Three port plates, one above the other at 22.2 mm pitch, close slots in a rack box's rear panel, and one part inside must pull all three tight and keep them so. Each plate has a 1 mm flange reaching into the box, with a window 8.8 mm high and 2.6 mm from edge to edge into the box, whose inner edge is 8.6 mm behind the panel's outer face, give or take 0.4. From the flanges' outer side, two M3 standoffs stand 7.5 mm along the panel, 11.1 above and below the middle plate, their ends 8 mm behind the outer face; free room ends at 19 mm. Sockets bear on the panel itself, so no tug on a lead arrives here. Two go into each box: 4,000 a year.

Flanges that may lie 0.4 mm high or low can't be drawn tight by a flat bar, so this is a comb whose fingers act as wedges. Each finger is 8 mm wide, 6 long and slopes at 15 degrees toward the panel. Pushing the comb 1.5 mm either way from its middle position moves the bearing face by 1.5 x tan 15° = 0.4 mm, which covers an error that all three share. Differences between them an uncut strip behind the fingers couldn't take up: from strip to flange a finger is only 2.2 mm long, and it gives less than 0.01 mm before it stays bent. With flanges 0.4 mm high and low in one stack, a plate could stay loose by nearly 0.8 mm. So the strip is cut into three pads 11.6 mm long, each with one finger and a slot in line with that finger, and joined by necks 1 mm wide. Each neck runs 10.2 mm along the back edge and turns at both ends into a leg, which a slit 7 mm deep and 1.5 mm wide parts from its pad; the inner corners are rounded to 0.5 mm. It stays one part, yet each finger can be pushed home by itself: neighbours may end 0.8 / tan 15° = 3 mm apart, and the neck between them stays bent, its legs stretched by some 5% where this steel stands 22%. Straight necks would draw each outer pad 0.4 mm toward the middle one as they bend, and the slots leave a screw only 0.2 mm at either side. Here the legs lean instead, by up to 0.9 mm toward a pad, and the pads keep their pitch.

The rear panel's designer is asked for three M3 standoffs in place of the two, level with the middles of the plates and 8.5 mm from the flanges' outer side, their ends still 8 mm behind the outer face. Drawn back 5 mm, the pads reach 18.8 mm, inside the free room.

Each pad lies on its own standoff. The slots are 6.4 x 3.4 mm, so the M3 screws allow that full travel and then lock the pads. On standoffs 4.2 mm across, that leaves 0.4 mm to bear on at either side of a slot; a 4 mm slot would leave 0.1 mm, and the screw would force the pad down over the standoff. There is room to draw the comb back 5 mm and enter the fingers into the windows.

It is 1 mm galvanised steel. The laser cuts the comb flat, and one stroke of the brake sets all three fingers to the same slope, so they pull together where the flanges lie alike.

The model, in OpenSCAD:

```openscad
/*
Slot retainer.

x = 0 is the flanges' outer side and y = 0 the middle of the middle plate.
z = 0 lies on the standoffs' ends, 8 mm behind the panel's outer face; z points into the box.
*/

$fn = 96;

T = 1;
MID = T / 2;
CLEAR_D = 3.4;
SLOT_PITCH = 22.2;
PAD_L = 11.6;  // a pad for each plate; the necks between them bend
PAD_W = 9;
NECK_W = 1;
SLIT_L = 7;  // they free the necks' legs, which lean so that the pads keep their pitch
SLIT_W = 1.5;
RETAINER_X = 8.5;
RETAINER_TRAVEL = 1.5;
FINGER_W = 8;
FINGER_L = 6;
WEDGE = 15;
SIDES = [-1, 1];
RETAINER_HOLES = [for (k = [-1, 0, 1]) [RETAINER_X, k * SLOT_PITCH]];

root = RETAINER_TRAVEL;
bend_r = T + T / 2;  // bend radius of the sheet's middle line
bend_x = root + bend_r * tan(WEDGE / 2);
bend_steps = 8;
tip_x = root - FINGER_L;
tip_z = MID - FINGER_L * tan(WEDGE);
tip_dx = T / 2 * sin(WEDGE);
tip_dz = T / 2 * cos(WEDGE);
eps = 0.01;

// A point on the bend, at an angle from its end at the flat strip.
function on_bend(r, angle) =
    [bend_x - r * sin(angle), MID - bend_r + r * cos(angle)];

module rounded_rect(size, r) {
    offset(r = r)
        offset(delta = -r)
            square(size, center = true);
}

// the gaps between the pads leave a neck at the back edge
module gaps() {
    gap_l = 0.7 + PAD_L - NECK_W;
    gap_w = SLOT_PITCH - PAD_W - 2 * (SLIT_W + NECK_W);
    for (s = SIDES)
        translate([root + gap_l / 2, s * SLOT_PITCH / 2])
            rounded_rect([gap_l, gap_w], 0.5);
}

// from the back edge, between each pad and a neck's leg
module slits() {
    for (s = SIDES, k = SIDES)
        translate([
            root + 0.7 + PAD_L,
            s * SLOT_PITCH / 2 + k * (SLOT_PITCH - PAD_W - SLIT_W) / 2
        ])
            rounded_rect([2 * SLIT_L, SLIT_W], 0.5);
}

module comb() {
    linear_extrude(T)
        difference() {
            translate([root + 0.7, -SLOT_PITCH - PAD_W / 2])
                square([PAD_L, 2 * SLOT_PITCH + PAD_W]);
            gaps();
            slits();
        }
}

module finger() {
    rotate([90, 0, 0])
        linear_extrude(FINGER_W, center = true)
            polygon(concat(
                [[RETAINER_X, T]],
                [for (i = [0:bend_steps])
                    on_bend(bend_r + T / 2, WEDGE * i / bend_steps)],
                [
                    [tip_x - tip_dx, tip_z + tip_dz],
                    [tip_x + tip_dx, tip_z - tip_dz]
                ],
                [for (i = [bend_steps:-1:0])
                    on_bend(bend_r - T / 2, WEDGE * i / bend_steps)],
                [[RETAINER_X, 0]]
            ));
}

module holes() {
    for (p = RETAINER_HOLES)
        translate([p[0], p[1], -eps])
            linear_extrude(T + 2 * eps)
                rounded_rect([CLEAR_D + 2 * RETAINER_TRAVEL, CLEAR_D], 1.2);
}

difference() {
    union() {
        comb();
        for (k = [-1, 0, 1])
            translate([0, k * SLOT_PITCH, 0])
                finger();
    }
    holes();
}
```
